- Sits between a motor controller and the steel floor of a closed robot hull, and leads the controller's heat into the floor.
- Controller base: flat, 130 x 236 mm, 4 thick, with four holes 70 x 216 apart.
- Floor: flat, 1.9 mm steel, cooled by outside air. Four M6 weld studs, 20 long, stand on the same pattern. Each has a weld collar, 7.5 across and 1 high.
- Flange nuts, 6 high, clamp controller and plate together on the studs.
- Heat: about 40 W on a steep climb, an estimate.
- Free floor round the controller's centre: 150 x 270.
- Dry. 2,400 a year.

Thin steel spreads heat poorly, so the plate has to bring it to the floor over the controller's whole base. I use 6.35 mm aluminium 5052, left bare because paint would add resistance. Through the plate itself, 40 W over 130 x 236 mm costs less than 0.1 K; the contact faces matter more.

It measures 130 x 244 mm, so the base lies fully on it with 4 mm over at each end. The corners are rounded to 6 mm.

The four holes are 8 mm instead of the usual clearance for M6. They pass over the studs' 7.5 mm weld collars, and the plate lies flat on the floor. Plate, base and nut take 16.4 mm of the 20 mm stud. A laser cuts the outline and holes in one go.

CAD program (OpenSCAD, mm):

```openscad
// Heat plate.

$fn = 96;

SLAB = 6.35;
SIDES = [-1, 1];
STUD_HOLE = 8;
CONTROLLER_L = 130;
CONTROLLER_BASE_W = 236;
CONTROLLER_HOLES = [for (i = SIDES, j = SIDES) [i * 35, j * 108]];
length = CONTROLLER_L;
width = CONTROLLER_BASE_W + 8;
radius = 6;
holes = CONTROLLER_HOLES;
hole = STUD_HOLE;
thickness = SLAB;

linear_extrude(thickness)
    difference() {
        offset(r = radius)
            square([length - 2 * radius, width - 2 * radius], center = true);
        for (p = holes)
            translate(p)
                circle(d = hole);
    }
```
